- **Purpose:** closes the air chamber of a wafer gripper so that air leaves through a 0.05 mm ring slit, flat along the face.
- **Body (aluminium), depths from its face:** chamber 30 mm across and 9 deep, its wall flaring into the face by a 3.5 mm radius; 14 mm bore down to a flat step at 11.5; 8.4 mm bore to 13 for a 1 mm cord O-ring; M8 × 0.75 thread from 13 to 18.8, where an 8.8 mm air port begins.
- **Air way:** port to chamber, at least 14 mm² throughout.
- **Spacer:** an open plastic ring, 4.4 tall, pressed into a 16 mm hole on the axis, its tip 0.4 above the face. The wafer rests there and must not touch this part.
- **Load:** 600 N outward at 6 bar.
- **Service:** 0 to 60 °C; users unscrew it for cleaning, and the slit must return unset.
- **Quantity:** 1,500 a year.

A solid shoulder on the body's step, 11.5 mm down, restores the slit each time the core is refitted. The alloy is the body's own, 6061-T6. Steel would shift the slit by 11.5 mm × 11 × 10⁻⁶ × 40 K = 0.005 mm, a tenth of it.

The core is turned from bar, with shoulder, 13.96 mm spigot and lip cut in one pass, then black anodised. The lip is 35.5 mm across. Its hollow 4.5 mm flank runs parallel to the flare at the edge and opens out below, so the air speeds up toward the slit. The edge is 0.25 mm thick, which leaves the top 0.18 mm under the wafer.

Air takes a 4.5 mm bore (15.9 mm²) and two crossed 2.5 mm holes with four mouths (19.6 mm²). The 6.8 mm thread relief also holds the O-ring. Tightening by up to 2.5 kN, against the 600 N, puts 123 MPa on this weakest section.

The ring's pocket is blind, with its floor 4 mm below the body's face. Two 4 mm sockets take a pin spanner.

The model, in OpenSCAD:

```openscad
// Core.

$fn = 96;
eps = 0.01;

DRILL_POINT = 140;
EDGE = 0.3;
THREAD_CHAMFER = 0.5;
CHAMBER_D = 30;
FLARE_R = 3.5;
SEAT_D = 14;
SEAT_DEPTH = 11.5;
STEM_D = 8;
RING_D = 16;
POCKET_DEPTH = 4;
POCKET_EDGE = 0.15;
LIP_D = 35.5;
LIP_T = 0.25;
LIP_EDGE = 0.05;
SLIT = 0.05;  // nozzle gap under the lip when the shoulder is on its seat, 110 l/min at 1 bar
CORE_DEPTH = 18.6;  // the stem ends short of the axial port's floor
NECK_DEPTH = 6.2;
FLANK_R = 4.5;
SPIGOT_PLAY = 0.04;
JET_SLOPE = asin(((CHAMBER_D - LIP_D) / 2 + FLARE_R) / (FLARE_R + SLIT));  // flare and flank are parallel at the lip
LIP_Z = (FLARE_R + SLIT) * cos(JET_SLOPE) - FLARE_R;
FLANK_D = LIP_D - 2 * FLANK_R * (1 - sin(JET_SLOPE));
FLANK_Z = LIP_Z - FLANK_R * cos(JET_SLOPE);
CORE_TOP = LIP_Z + LIP_T;
RELIEF_D = 6.8;
RELIEF_W = 1.5;
CROSS_D = 2.5;
CROSS_DEPTH = 7.6;
CROSS_ANGLES = [0, 90];  // two through holes in the neck
BORE_D = 4.5;
BORE_L = CORE_DEPTH - CROSS_DEPTH + 1;  // runs past the cross holes' axes
SPANNER_D = 4;
SPANNER_SPAN = 22;
SPANNER_DEPTH = 3;
SPANNER_ANGLES = [0, 180];

function point_length(diameter) = diameter / 2 / tan(DRILL_POINT / 2);

// The room of a drilled hole along -z, with its point.
module blind_hole(drill, depth) {
    rotate_extrude()
        polygon([[0, -depth - point_length(drill)], [drill / 2, -depth],
                 [drill / 2, eps], [0, eps]]);
}

// The room of a flat-bottomed pocket along -z, with an eased mouth.
module pocket(diameter, depth) {
    r = diameter / 2;
    rotate_extrude()
        polygon([[0, -depth], [r, -depth], [r, -POCKET_EDGE],
                 [r + POCKET_EDGE, 0], [r + POCKET_EDGE, eps], [0, eps]]);
}

lip = LIP_D / 2;
spigot = (SEAT_D - SPIGOT_PLAY) / 2;
stem = STEM_D / 2;

// Hollow flank, from the neck up to the lip
flank_steps = 24;
flank = [for (i = [0 : flank_steps - 1])
    let (a = 180 - i * (90 - JET_SLOPE) / flank_steps)
    [FLANK_D / 2 + FLANK_R + FLANK_R * cos(a), FLANK_Z + FLANK_R * sin(a)]];

module body() {
    rotate_extrude($fn = 192)
        polygon(concat(
            [[lip, LIP_Z], [lip, CORE_TOP - LIP_EDGE], [lip - LIP_EDGE, CORE_TOP], [0, CORE_TOP],
             [0, -CORE_DEPTH], [stem - THREAD_CHAMFER, -CORE_DEPTH], [stem, THREAD_CHAMFER - CORE_DEPTH],
             [stem, -SEAT_DEPTH - RELIEF_W], [RELIEF_D / 2, -SEAT_DEPTH - RELIEF_W],
             [RELIEF_D / 2, -SEAT_DEPTH], [spigot - EDGE, -SEAT_DEPTH],  // this shoulder sets the slit
             [spigot, EDGE - SEAT_DEPTH], [spigot, -NECK_DEPTH]],
            flank));
}

difference() {
    body();

    // Ring pocket, and sockets for a pin spanner
    translate([0, 0, CORE_TOP]) {
        pocket(RING_D, POCKET_DEPTH + CORE_TOP);
        for (angle = SPANNER_ANGLES)
            rotate(angle)
                translate([SPANNER_SPAN / 2, 0, 0])
                    pocket(SPANNER_D, SPANNER_DEPTH);
    }

    // Air way from the axial port to the chamber
    translate([0, 0, -CORE_DEPTH])
        rotate([180, 0, 0])
            blind_hole(BORE_D, BORE_L);
    for (angle = CROSS_ANGLES)
        translate([0, 0, -CROSS_DEPTH])
            rotate([0, 90, angle])
                cylinder(d = CROSS_D, h = CHAMBER_D, center = true);
}
```
